- Holds the cable socket on the side of a motorised slide and shelters the joints of its wires.
- Datum: the slide's side face is z 0, z outward; the origin is the centre of a 7 mm wire opening; x toward the motor, y up.
- Side face: M3 threads at x ±16.5, y 0, 7.5 deep; they need a straight driver.
- Socket, facing outward: flange 24 square, M2.5 on a 19 square, body 15.8 reaching 6 behind the flange, solder cups 3 more.
- Inside: a mated plug pair, receptacle 7 × 7 × 4.4, with looped wires.
- Two 1.3 mm motor leads arrive from +x through a grommet made for a 5 mm hole in a 3 mm wall.
- Limits: mounting surface at y −15; a carriage passes above y 25; motor from x 29.5.
- Plugging by hand; weld shop dust. 400 a year.

The socket's 24 mm flange sets the size: a 25 mm cube with a flange 40 mm long and 3 thick, whose ends take the two M3 screws in reach of a straight driver.

It is milled from 6061 in two main set-ups. From the flange side comes a room 19 mm square and 17 deep, open toward the wire opening, for the plug pair and its loops. That leaves 3 mm walls, which the grommet fits, and an outer wall of 8 mm. The thick wall takes the M2.5 threads as blind holes: 4.8 of thread, drilled to under 7, so no dust path opens. The socket's body sits in a 16 mm hole, and its solder cups reach just into the room.

The grommet hole faces the motor, 10 mm out and 3.5 mm below centre, so the leads pass under the driver when the screw on that side is turned.

The model, in build123d:

```python
"""Connector box. Its flange (z = 0) lies on the stage's side, with x along the stage; the socket sits on top."""

from build123d import *

BOX_Y = -56
BOX_SIDE = 25
BOX_DEPTH = 25
BOX_FLANGE_L = 40
BOX_FLANGE_T = 3
BOX_SCREW_PITCH = 33
BOX_WALL, ROOM_DEPTH, ROOM_R = 3, 17, 3.5
GROMMET_D = 5
GROMMET_AT = 10
GROMMET_DROP = 3.5
SOCKET_HOLES = 19
SOCKET_THREAD = 4.8
SOCKET_HOLE = 16
PITCH = {2.3: 0.4, 2.5: 0.45, 3: 0.5, 4: 0.7, 5: 0.8, 6: 1}
CORE = {2.5: 2.05, 3: 2.5, 4: 3.3, 5: 4.2, 6: 5}
CLEAR = {2.3: 2.4, 2.5: 2.9, 3: 3.4, 4: 4.5, 5: 5.5, 6: 6.6}
RUN_OUT = 3
POINT = 0.3
EDGE = 0.3
BOX_SCREW_YS = (BOX_Y - BOX_SCREW_PITCH / 2, BOX_Y + BOX_SCREW_PITCH / 2)
TO_RIGHT = Rot(0, 90, 0)
STANDING = (Align.CENTER, Align.CENTER, Align.MIN)


class SteppedHole(BasePartObject):
    """A hole down from its place, through (diameter, depth) corners."""

    def __init__(self, *corners):
        outline = [(0, 0, 0), *((d / 2, 0, -depth) for d, depth in corners)]
        if corners[-1][0]:
            outline.append((0, 0, -corners[-1][1]))
        super().__init__(Solid.revolve(Face(Wire.make_polygon(outline)), 360, Axis.Z), mode=Mode.SUBTRACT)


def tapped_hole(d, depth, through=False):
    """A metric tapped hole with a chamfered mouth; the core of a blind one is drilled deeper."""
    drilled = depth + RUN_OUT * PITCH[d]
    core = [] if through else [(CORE[d], depth), (CORE[d], drilled), (0, drilled + POINT * CORE[d])]
    SteppedHole((d + 2 * EDGE, 0), (d, EDGE), (d, depth), *core)


def plain_hole(d, depth):
    SteppedHole((d, 0), (d, depth))


GROMMET = Pos(BOX_SIDE / 2, -GROMMET_DROP, GROMMET_AT) * TO_RIGHT

room = BOX_SIDE - 2 * BOX_WALL
with BuildPart() as box:
    Box(BOX_FLANGE_L, BOX_SIDE, BOX_FLANGE_T, align=STANDING)
    Box(BOX_SIDE, BOX_SIDE, BOX_DEPTH, align=STANDING)
    chamfer(box.faces().sort_by(Axis.Z)[-1].edges(), EDGE)
    with BuildSketch():
        RectangleRounded(room, room, ROOM_R)
    extrude(amount=ROOM_DEPTH, mode=Mode.SUBTRACT)
    with Locations((0, 0, BOX_DEPTH)):
        SteppedHole((SOCKET_HOLE + 2 * EDGE, 0), (SOCKET_HOLE, EDGE), (SOCKET_HOLE, BOX_DEPTH))
        with GridLocations(SOCKET_HOLES, SOCKET_HOLES, 2, 2):
            tapped_hole(2.5, SOCKET_THREAD)
    with Locations(*[(y - BOX_Y, 0, BOX_FLANGE_T) for y in BOX_SCREW_YS]):
        plain_hole(CLEAR[3], BOX_FLANGE_T)
    with Locations(GROMMET):
        plain_hole(GROMMET_D, BOX_WALL)

result = box.part
```
